Closes the nose of a drone's body and houses a radio antenna. Origin: the body's end face, mid-width, in the arm plane; y outward, z up.

- Body end: x=±84, z=-61 to 48, open inside, with a 2 mm floor plate under it, down to z=-63; beside it the ends of the arm fittings reach x=±93, z=±15, and should be faired over.
- M3 threads at x=±80, z=18.5 and -43.5. Their 5.7 mm heads seat on steel sleeves, 4.5 mm across and 4 mm long.
- The canopy's soft seal lies on the top edge, z=48.
- The canopy's sprung hook, 20 mm wide at x=0, comes down with its outer face at y=44.3. Its barb must catch, square, under an edge at z=34.
- A folded arm's pod comes to rest against it at x=-46, y=48, just above z=13.
- A 48 x 8 mm antenna for 2.4 GHz is stuck inside.
- A plate with a battery socket stands out of the body into the cover: x=6 to 54, z=12 to 15, out to y=31. The socket, x=16 to 44, reaches down to z=-1 at y=27.5, and its plug up to z=33.
- Sun, light rain, knocks.
- 200 a year, and as many again for the tail, whose interfaces are the same but for a 12 mm hole at x=0, z=25, for the button that frees the canopy.

The antenna rules out metal, and two ends with equal interfaces make 400 mouldings a year from one mould; the tail's are then drilled for the button. PC-ABS is tough enough for knocks and for the pod that comes to rest on it, and a dark pigment slows the sun's attack.

The shell is 2 mm thick and narrows away from the body, so it leaves the mould along y. Everything inside points the same way: four screw bosses with 1° of draft, a 1.5 mm bead for the hook, and two guides beside it that flare at the top to lead the hook in. The bead has a 30° ramp above and a square underside at z=34.

The screw seats are 4 mm thick, as long as the steel sleeves, so that the sleeves take the screws' pull and not the plastic. The skin slopes inward from y=2 and alone would leave only 0.1 mm of plastic outside each sleeve at y=4, which won't fill in the mould. So a block, 10 mm high like the boss, carries each boss out through the skin to x=±84, from y=0 to 4; that leaves 1.7 mm. The blocks stand out of the skin over 2 mm only, too short to need draft. Pads at both sides fair over the arm fittings' ends to their full height, z=±15 at the body; at z=±14 they would leave 1 mm bare above and below. The top rim falls outward by 3°, which gives it draft. A flat brow, 48 mm out, meets the folded arm.

The model, in FreeCAD:

```python
"""End cover."""

import math
import FreeCAD as App
import Part
from FreeCAD import Vector

CORE_X = 84
CORE_TOP, CORE_BOTTOM = 48, -61
RAIL_X = 93
PORT_X = 80
PORT_Z = (18.5, -43.5)
FLOOR_T = 2
COVER_LIMITER = (4.5, 3.2)
LIMITER_PLAY = 0.1
COVER_NOSE, COVER_TOP, COVER_WALL = (48, 48), CORE_TOP, 2
COVER_SIDE = [(48, 13), (33, 6), (16.5, -60), (0, CORE_BOTTOM - FLOOR_T)]                   # from the brow down to the belly
COVER_SHIELD = [(-57, 38, 30), (4.5, 28, 44)]                       # height, half width and reach of the raised middle
SHIELD_FLANK, COVER_BLEND = 4, 2.5
COVER_PAD = dict(inner=72, outer=87.5, reach=15, root=15, tip=10.5)
COVER_SEAT, COVER_SEAT_D, COVER_BOSS_D, COVER_DRAFT = 4, 6.4, 10, 1
RIM_DRAFT = 3                               # the rim under the gasket falls outward
CATCH_PLAY = 0.2
CATCH_TONGUE = (20, 2.4, 31)
BEAD, BEAD_Z, BEAD_LEAD = 1.5, 14, 30       # bead and barb hook square, and have a ramp to go on
CATCH_GUIDE, GUIDE_FLARE = (1.6, 7, 18), (3.5, 9)                   # thick, deep, high; they open toward the top by so much over so long
SIDES = (1, -1)
X = Vector(1, 0, 0)
Y = Vector(0, 1, 0)
Z = Vector(0, 0, 1)


def outline(points, blend=0, corners=slice(None)):
    """A closed wire through the points, with the chosen corners rounded."""
    count = len(points)
    rounded = range(count)[corners] if blend else ()
    turns = []
    for i, p in enumerate(points):
        if i not in rounded:
            turns.append((p,))
            continue
        back = (points[i - 1] - p).normalize()
        ahead = (points[(i + 1) % count] - p).normalize()
        half = back.getAngle(ahead) / 2
        middle = (back + ahead).normalize()
        turns.append((p + back * (blend / math.tan(half)),
                      p + middle * (blend / math.sin(half) - blend),
                      p + ahead * (blend / math.tan(half))))
    edges = []
    for turn, following in zip(turns, turns[1:] + turns[:1]):
        if len(turn) == 3:
            edges.append(Part.Arc(*turn).toShape())
        edges.append(Part.LineSegment(turn[-1], following[0]).toShape())
    return Part.Wire(edges)


def drafted(at, d, long):
    """A round along y that widens with the draft."""
    return Part.makeCone(d / 2, d / 2 + long * math.tan(math.radians(COVER_DRAFT)), long, at, Y)


COVER_SCREWS = [(i * PORT_X, z) for z in PORT_Z for i in SIDES]


def inset(points, steps):
    """The outline with each side moved inward by its step; the corners run clockwise."""
    lines = []
    for a, b, step in zip(points, points[1:] + points[:1], steps):
        a, b = Vector(a[0], a[1], 0), Vector(b[0], b[1], 0)
        normal = (b - a).cross(Z).normalize()
        lines.append((normal, normal.dot(a) + step))
    corners = []
    for (m, p), (n, q) in zip(lines[-1:] + lines[:-1], lines):
        det = m.x * n.y - m.y * n.x
        corners.append(((p * n.y - q * m.y) / det, (q * m.x - p * n.x) / det))
    return corners


def ramp(rise, angle):
    return rise / math.tan(math.radians(angle))


def cover_form(wall=0):
    """The end cover as a solid; with a wall, the room in it, which is open to the top and to the core."""
    (nose_x, nose_y), past, blend = COVER_NOSE, 5 * bool(wall), COVER_BLEND - wall
    plan = [(-CORE_X, -past), (-CORE_X, 2), (-nose_x, nose_y), (nose_x, nose_y), (CORE_X, 2), (CORE_X, -past)]
    side = [(-past, COVER_TOP + past), (nose_y, COVER_TOP + past), *COVER_SIDE[:-1], (-past, COVER_SIDE[-1][1])]
    (low, low_x, low_y), (high, high_x, high_y) = COVER_SHIELD
    rows = [(COVER_SIDE[2][1] + wall, low_x, COVER_SIDE[2][0]), (low + wall, low_x, low_y), (high, high_x, high_y), (COVER_SIDE[0][1] + 2, high_x - 1, high_y - 6)]

    plan = [Vector(x, y, -2 * COVER_TOP) for x, y in inset(plan, [wall] * len(plan))]
    side = [Vector(-CORE_X, y, z) for y, z in inset(side, [wall, 0, wall, wall, wall, wall])]
    body = Part.Face(outline(plan, blend, slice(2, 4))).extrude(Z * (4 * COVER_TOP))
    body = body.common(Part.Face(outline(side, blend, slice(2, 5))).extrude(X * (2 * CORE_X)))

    shield = Part.makeLoft([
        outline([Vector(-x - SHIELD_FLANK + wall, y - 16, z), Vector(x + SHIELD_FLANK - wall, y - 16, z),
                 Vector(x - wall, y - wall, z), Vector(wall - x, y - wall, z)], blend, slice(2, 4))
        for z, x, y in rows], True, True)

    pad = COVER_PAD
    inner = pad["inner"] - wall
    pads = []
    for i in SIDES:
        pads.append(Part.makeLoft([
            outline([Vector(i * inner, y, wall - h), Vector(i * (x - wall), y, wall - h),
                     Vector(i * (x - wall), y, h - wall), Vector(i * inner, y, h - wall)], blend)
            for y, x, h in ((0, RAIL_X, pad["root"]), (pad["reach"] - wall, pad["outer"], pad["tip"]))], True, True))
    return body.fuse([shield] + pads).removeSplitter()


def guide_outline(i, x, y, r):
    """The bent slot of a catch guide, r to each side of its middle line."""
    top = Vector(i * (x + GUIDE_FLARE[0]), y, COVER_TOP - 2)
    knee = Vector(i * x, y, COVER_TOP - 2 - GUIDE_FLARE[1])
    foot = Vector(i * x, y, COVER_TOP - CATCH_GUIDE[2])
    up = (top - knee).normalize()
    m = X * i
    n = Vector(i * up.z, 0, -i * up.x)
    bend = knee + (m + n) * (r / (1 + m.dot(n)))
    return Part.Wire([
        Part.LineSegment(foot + m * r, bend).toShape(),
        Part.LineSegment(bend, top + n * r).toShape(),
        Part.Arc(top + n * r, top + up * r, top - n * r).toShape(),
        Part.LineSegment(top - n * r, knee - n * r).toShape(),
        Part.Arc(knee - n * r, knee - (m + n).normalize() * r, knee - m * r).toShape(),
        Part.LineSegment(knee - m * r, foot - m * r).toShape(),
        Part.Arc(foot - m * r, foot - Z * r, foot + m * r).toShape(),
    ])


def cover_room():
    """The hollow of the end cover, with the screw bosses standing in it, and the bead and two guides for the canopy's catch."""
    wall, under, (thick, deep, high) = COVER_NOSE[1] - COVER_WALL, COVER_TOP - BEAD_Z, CATCH_GUIDE
    long, guide = COVER_PAD["reach"] + COVER_SEAT, CATCH_TONGUE[0] / 2 + 2 * CATCH_PLAY + thick / 2
    bosses = [drafted(Vector(x, 0, z), COVER_BOSS_D, long) for x, z in COVER_SCREWS]
    bead = [(wall, under + 0.6 + ramp(BEAD, BEAD_LEAD)), (wall - BEAD, under + 0.6), (wall - BEAD, under), (wall, under)]
    bead = Part.Face(outline([Vector(-guide, y, z) for y, z in bead])).extrude(X * (2 * guide))
    slim = thick / 2 - deep * math.tan(math.radians(COVER_DRAFT))
    guides = [Part.makeLoft([guide_outline(i, guide, wall, thick / 2), guide_outline(i, guide, wall - deep, slim)], True, True)
              for i in SIDES]
    room = cover_form(COVER_WALL).cut(bosses)
    for tool in [bead] + guides:
        room = room.cut(tool)
    return room.removeSplitter()


long = COVER_PAD["reach"] + COVER_SEAT
# blocks carry the screw bosses out through the sloping skin, to close round the sleeves
half = CORE_X - PORT_X
blocks = [Part.makeBox(2 * half, COVER_SEAT, COVER_BOSS_D, Vector(x - half, 0, z - COVER_BOSS_D / 2)) for x, z in COVER_SCREWS]
part = cover_form().fuse(blocks).removeSplitter()
part = part.cut(cover_room())

edge = [Vector(x, y, COVER_TOP) for x, y in ((CORE_X, 2), COVER_NOSE, (-COVER_NOSE[0], COVER_NOSE[1]), (-CORE_X, 2))]
for a, b in zip(edge, edge[1:]):
    along = b - a
    out = along.cross(Z).normalize()
    up = Z + out * math.tan(math.radians(RIM_DRAFT))
    length = along.Length + 4 * COVER_WALL
    rim = Part.makeBox(length, 4 * COVER_WALL, COVER_WALL, Vector(-length / 2, -2 * COVER_WALL, 0))
    place = App.Placement((a + b) * 0.5 - out * COVER_WALL, App.Rotation(along, up.cross(along), up, "ZXY"))
    part = part.cut(rim.transformed(place.toMatrix()))

for x, z in COVER_SCREWS:
    part = part.cut(Part.makeCylinder((COVER_LIMITER[0] + LIMITER_PLAY) / 2, COVER_SEAT, Vector(x, 0, z), Y))
    part = part.cut(drafted(Vector(x, COVER_SEAT, z), COVER_SEAT_D, long))

result = part.removeSplitter()
Part.show(result)
```
